This part closes the barrel of a robot's spring balancer. It takes the springs' thrust and guides the rod that compresses them.

Datum: the barrel's mouth face; positive is outward.
- Barrel: 244 bore, 7 deep; eight M10 threads on a 274 circle; 296 outside.
- Two nested springs bear at +116: 228 outside and 180 inside, and 140 outside and 112 inside. Together they push outward with up to 18 kN.
- Rod: 39.92 diameter, on the axis. It runs in two bushes of 44 outside, one 24 long with a 53 × 2 flange and one 40 long, and in a wiper 50 × 8.
- The piston comes out to −50, and the rod end comes in to +198.
- Nothing may stand further than 155 from the axis.
- Outside the barrel: dust and spatter.
- Yearly need: 1,200.

The head is a dome with a guide tube down its middle, so one piece seats the springs and holds both bushes. Ductile iron, sand cast, gives that shape without joints. It is then turned and drilled.

The spigot, 243.94 in the barrel's 244, and the 44 mm guide bore are turned about one axis, which keeps the rod in line with the barrel. The bore runs from −6 to +148. The flanged bush sits at the inner end and the long one just behind the wiper, as far apart as the head allows. The wiper's 50 mm seat ends the nose at +156, 42 mm short of the rod end.

The side wall is 10 mm and the end wall, which takes the thrust, 14. The bore of 234 leaves 3 mm round the larger spring. The spring seat stays as cast. Left flat, it wouldn't centre the smaller spring, which would have 20 mm of room both to the guide tube and to the larger spring, and could wander until the two rub. So the seat has a cast step round the guide tube, 108 across and 5 high, which leaves 2 mm inside that spring.

The flange is 18 thick, spot-faced to 16 under the heads. Each M10 screw carries 18 / 8 = 2.3 kN. Undone while the rod is still on the arm, they let the springs throw the head off, and the head's shape doesn't show it. So a warning plate of aluminium, 100 × 60 × 1, is bent to the dome's side and glued on where it faces up on the robot, clear of the screw heads. Its words are stamped, to outlast the spatter: set the arm upright, where the springs push least, and take the rod off it before these screws are loosened; then loosen them evenly, a turn at a time. For even with the piston down on the barrel's floor the smaller spring is 349 long, against 370 when free, and at 22 N/mm still pushes with 21 × 22 = 460 N. Screws 35 long reach 35 − 16 = 19 into the barrel, and so let out all but the last 2 mm of that.

CAD program (build123d, mm):

```python
"""Balancer head. z points outward along the rod; the barrel's mouth face, the datum, is at z = 70."""

import math
from collections import namedtuple
from functools import cache
from build123d import *

WORLD = Location()
LEAD_IN = 0.8
SLIP = 0.06  # play of a spigot, taken off the shaft
PITCH = {3: 0.5, 4: 0.7, 5: 0.8, 6: 1, 8: 1.25, 10: 1.5, 12: 1.75, 16: 2, 24: 3, 30: 2}
CLEAR = {3: 3.4, 4: 4.5, 5: 5.5, 6: 6.6, 8: 9, 10: 11, 12: 13.5, 16: 17.5}


def polar(radius, angle, centre=(0, 0)):
    return centre[0] + radius * math.cos(math.radians(angle)), centre[1] + radius * math.sin(math.radians(angle))


def ring(diameter, count, start=0.0, centre=(0, 0)):
    return tuple(polar(diameter / 2, start + 360 * k / count, centre) for k in range(count))


Seal = namedtuple("Seal", "shaft outside width")  # here, the rod's wiper
PIN_D = 40
BUSH_D = 44


def point(axis, uv, level):
    """A place across an axis (X: y, z; Y: x, z; Z: x, y), at a level along it."""
    u, v = uv[:2]
    return Vector(*{"X": (level, u, v), "Y": (u, level, v), "Z": (u, v, level)}[axis])


def facing(side, level, at=(0, 0), turn=0.0):
    """The place whose z points to a side such as "-Y"."""
    axis = side[1]
    plane = Plane(point(axis, at, level), x_dir=point(axis, (1, 0), 0), z_dir=point(axis, (0, 0), 1 if side[0] == "+" else -1))
    return Location(plane) * Rot(0, 0, turn)


def contour(corners, place, blended=False):
    """A closed wire through corners (u, v) or (u, v, fillet radius); blended corners are parabolas."""
    spots, runs, edges = [place(c) for c in corners], [], []
    for k, (corner, here) in enumerate(zip(corners, spots)):
        if len(corner) < 3 or not corner[2]:
            runs.append((here,))
            continue
        back, ahead = (spots[k - 1] - here).normalized(), (spots[(k + 1) % len(spots)] - here).normalized()
        half, radius = math.acos(back.dot(ahead)) / 2, corner[2]
        leg = radius / math.tan(half)
        runs.append((here + back * leg, here + (back + ahead).normalized() * (radius / math.sin(half) - radius), here + ahead * leg))
    for here, run, following in zip(spots, runs, runs[1:] + runs[:1]):
        if len(run) == 3:
            edges.append(Edge.make_bezier(run[0], here, run[2]) if blended else Edge.make_three_point_arc(*run))
        if (run[-1] - following[0]).length > 1e-6:
            edges.append(Edge.make_line(run[-1], following[0]))
    return Wire(edges)


def rectangle(u0, u1, v0, v1, radius=0):
    return [(u0, v0, radius), (u1, v0, radius), (u1, v1, radius), (u0, v1, radius)]


def spin(profile, axis="Z", at=(0, 0), mode=Mode.ADD, start=0.0, arc=360.0):
    """Revolves a sketch of (radius, level) corners."""
    sketch = Face(contour(profile, lambda c: point(axis, polar(c[0], start, at), c[1])))
    revolve(sketch, Axis(point(axis, at, 0), point(axis, (0, 0), -1 if axis == "Y" else 1)), arc, mode=mode)


def egg(first, r1, second, r2, level, axis):
    """The sketch round two circles."""
    way = math.degrees(math.atan2(second[1] - first[1], second[0] - first[0]))
    side = math.degrees(math.acos((r1 - r2) / math.dist(first, second)))
    a = [point(axis, polar(r1, way + t, first), level) for t in (side, 180, -side)]
    b = [point(axis, polar(r2, way + t, second), level) for t in (-side, 0, side)]
    return Face(Wire([Edge.make_three_point_arc(*a), Edge.make_line(a[2], b[0]), Edge.make_three_point_arc(*b), Edge.make_line(b[2], a[0])]))


Cut = namedtuple("Cut", "kind note axis d top floor at inner pitch", defaults=(((0, 0),), 0, 0))
DRILL_POINT, JIG_POINT = (math.tan(math.radians(90 - angle / 2)) / 2 for angle in (140, 118))  # of the diameter


def tap_drill(cut):
    """Diameter of a tapped hole's drill, and how far it goes past the thread; likewise for a reamed hole."""
    if cut.kind == "ream":
        return cut.d - (0.2 if cut.d < 13 else 0.5), 1
    pitch = cut.pitch or PITCH[cut.d]
    return round(cut.d - pitch + 0.001, 1), 2.5 * pitch


def track(groove, grow, level):
    """The middle line of an O-ring's groove, moved outward by "grow"."""
    (u, v, r), *second = groove.at
    if second:
        return egg((u, v), r + grow, second[0][:2], second[0][2] + grow, level, "Z").outer_wire()
    return Wire.make_circle(r + grow, Plane(facing("+" + groove.axis, level, (u, v))))


def removed(cut):
    """The solids that a machined feature takes away."""
    r, top, floor, down = cut.d / 2, cut.top, cut.floor, math.copysign(1, cut.floor - cut.top)
    if cut.kind in ("flat", "slot"):
        (u0, v0), (u1, v1) = cut.at
        sketch = egg(cut.at[0], r, cut.at[1], r, top, cut.axis) if cut.kind == "slot" else Face(contour(rectangle(u0, u1, v0, v1, r), lambda c: point(cut.axis, c, top)))
        return [Solid.extrude(sketch, point(cut.axis, (0, 0), floor - top))]
    if cut.kind == "groove":
        return [Solid.extrude(Face(track(cut, r, top), [track(cut, -r, top)]), point(cut.axis, (0, 0), floor - top))]
    core = cut.inner / 2 if cut.kind == "under" else 0
    profile = [(core, top), (r, top), (r, floor), (core, floor)]
    if cut.kind == "seat":
        profile[1:2] = [(r + LEAD_IN, top), (r, top + down * LEAD_IN)]
    elif cut.kind in ("drill", "jig"):
        profile[3] = (0, floor + down * cut.d * (DRILL_POINT if cut.kind == "drill" else JIG_POINT))
    elif cut.kind in ("tap", "ream"):
        d, past = tap_drill(cut)
        profile[3:] = [(d / 2, floor), (d / 2, floor + down * past), (0, floor + down * (past + d * DRILL_POINT))]
    tool = Solid.revolve(Face(contour(profile, lambda c: point(cut.axis, (c[0], 0), c[1]))), 360, Axis((0, 0, 0), point(cut.axis, (0, 0), 1)))
    return [tool.moved(Location(point(cut.axis, p, 0))) for p in cut.at]


def machine(cuts, frame=WORLD):
    """Takes the machined features off the piece that is being built."""
    if cuts:
        add([solid.moved(frame) for cut in cuts for solid in removed(cut)], mode=Mode.SUBTRACT, clean=False)


def casting(skin, cores, cuts):
    """A cast piece: its outer body, less its cores, machined."""
    with BuildPart() as piece:
        add(skin, clean=False)
        for core in cores:
            add(core, mode=Mode.SUBTRACT, clean=False)
        machine(cuts)
    return piece.part


Turned = namedtuple("Turned", "outside inside", defaults=((),))
EDGE = 0.5  # chamfer on every turned edge


def stepped(steps, out):
    """The (radius, z) line of such steps, with each projecting edge chamfered; out is 1 outside and -1 in a bore."""
    line = []
    for k, (d, z0, z1) in enumerate(steps):
        r = d / 2
        before, after = (out * (d - steps[j][0]) / 2 if 0 <= j < len(steps) else 9 for j in (k - 1, k + 1))
        line += [(r - out * EDGE, z0), (r, z0 + EDGE)] if before > EDGE else [(r, z0)]
        line += [(r, z1 - EDGE), (r - out * EDGE, z1)] if after > EDGE else [(r, z1)]
    return line


BARREL_R = 148
BARREL_MOUTH = 70
BARREL_BORE = 244
BARREL_BOLTS = ring(274, 8, 22.5)
HEAD_FLANGE, SPRING_SEAT, NOSE = 16, 186, 226
SEAT_STEP_D, SEAT_STEP = 108, 5  # cast on the spring seat; it centres the smaller spring, which is 112 inside
WIPER = Seal(PIN_D, 50, 8)
BALANCER_HEAD = Turned(((BARREL_BORE - SLIP, BARREL_MOUTH - 6, BARREL_MOUTH), (2 * BARREL_R, BARREL_MOUTH, BARREL_MOUTH + HEAD_FLANGE + 2), (80, BARREL_MOUTH + HEAD_FLANGE + 2, NOSE)),
                       ((BUSH_D, BARREL_MOUTH - 6, NOSE - WIPER.width), (WIPER.outside, NOSE - WIPER.width, NOSE)))  # a bush at each end of this bore guides the rod
# The springs push on these screws. A plate glued to the dome says how to undo them safely
BALANCER_HEAD_CUTS = (Cut("drill", "bolt holes", "Z", CLEAR[10], BARREL_MOUTH, BARREL_MOUTH + HEAD_FLANGE + 3, BARREL_BOLTS),
                      Cut("spot", "bolt heads", "Z", 18, BARREL_MOUTH + HEAD_FLANGE + 6, BARREL_MOUTH + HEAD_FLANGE, BARREL_BOLTS))


@cache
def balancer_head_body(stock):
    """The dome, with stock on the faces that are turned."""
    (spigot, mouth, _), (flange, joint, back), _ = BALANCER_HEAD.outside
    turned_outside = [(spigot / 2 + stock, mouth - stock), (spigot / 2 + stock, joint - stock), (flange / 2 + stock, joint - stock)] if stock else stepped(BALANCER_HEAD.outside, 1)[:5]
    guide = [(BUSH_D / 2 - stock, NOSE + stock), (BUSH_D / 2 - stock, mouth - stock)] if stock else stepped(BALANCER_HEAD.inside, -1)[::-1]
    with BuildPart() as head:
        spin([*turned_outside, (flange / 2 + stock, back), (127, back, 2), (127, SPRING_SEAT + 14, 14), (41, SPRING_SEAT + 14, 6), (40, NOSE + stock),
              *guide, (31, mouth - stock), (36, SPRING_SEAT - SEAT_STEP, 6), (SEAT_STEP_D / 2, SPRING_SEAT - SEAT_STEP, 2), (SEAT_STEP_D / 2, SPRING_SEAT, 1.5), (117, SPRING_SEAT, 2.5), (117, mouth - stock)])
    return head.part


@cache
def make_balancer_head():
    return casting(balancer_head_body(0), (), BALANCER_HEAD_CUTS)


result = make_balancer_head()
```
